- Each of a robot's three belt axes has an idler fork that an M4 hexagon bolt draws outward to tighten the belt. This part holds the bolt's head. 1,500 a year.
- It stands on two flat ledges, either side of a trench 27.2 mm wide. M3 threads in the ledges lie 17 each side of the centre line, 35 outboard of the idler's axis.
- The bolt lies on the centre line, 10 above the ledges, and threads into the fork. Its head is 2.8 thick.
- The fork's back face is 28 from the idler's axis and may come 2 closer to this part.
- Room: 44 wide, 22 high with any screw heads, and an end plate 44 from the idler's axis.
- The pull is 70 N, constant. Indoors, dry, set once and seldom touched.

The anchor is a small bridge over the trench with a 70 N pull at its middle. A sawn length of 6061-T6 flat bar with three jig-drilled holes does that, and at 1,500 a year anything more shaped would only add cost.

It is 41 wide, which leaves 3.5 beyond each screw's axis, 15 high and 8 thick. Between screws 34 apart the bending is 70 x 34 / 4 = 595 N mm. At the bolt's hole the section is (15 - 4.5) x 8² / 6 = 112 mm³, so 5 MPa.

Tipping matters more. The pull acts 10 above the base and the screws stand 4 from its edge, so they hold 175 N, or 88 N each, easy for M3.

With 8 of thickness the front face is 3 mm from the fork, or 1 mm with the fork fully drawn, and the bolt's head ends 2.2 short of the end plate. All holes are clearance holes, so turning the bolt moves only the fork.

CAD program (FreeCAD, mm):

```python
"""Tension anchor. Its screw sets 35 N in each strand: 70 N, 16 mm from the flange of a motor that bears 75 N at 20 mm.

The origin is level with the ledges, midway between the M3 holes; z points up, and the idler's axis is at x = 35.
LEDGE and BELT_MID are heights above the trench's floor.
"""

import FreeCAD as App
import Part
from FreeCAD import Vector

CLEAR = {3: 3.4, 4: 4.5, 5: 5.5, 6: 6.6}
LEDGE = 2
INNER_V = 17
BELT_MID = 12
EAR_W = 41
ANCHOR_L = 8
ANCHOR_H = 15
UP = Vector(0, 0, 1)
LEFT = Vector(-1, 0, 0)
SIDES = (-1, 1)


def drilled(shape, mouths, way, d, depth):
    """Holes that go in against the way."""
    return shape.cut([Part.makeCylinder(d / 2, depth, p, way * -1) for p in mouths])


def pair(u, v, w):
    return [Vector(u, s * v, w) for s in SIDES]


anchor = Part.makeBox(ANCHOR_L, EAR_W, ANCHOR_H, Vector(-ANCHOR_L / 2, -EAR_W / 2, 0))
anchor = drilled(anchor, pair(0, INNER_V, ANCHOR_H), UP, CLEAR[3], ANCHOR_H)
anchor = drilled(anchor, [Vector(-ANCHOR_L / 2, 0, BELT_MID - LEDGE)], LEFT, CLEAR[4], ANCHOR_L)

result = anchor
Part.show(result)
```
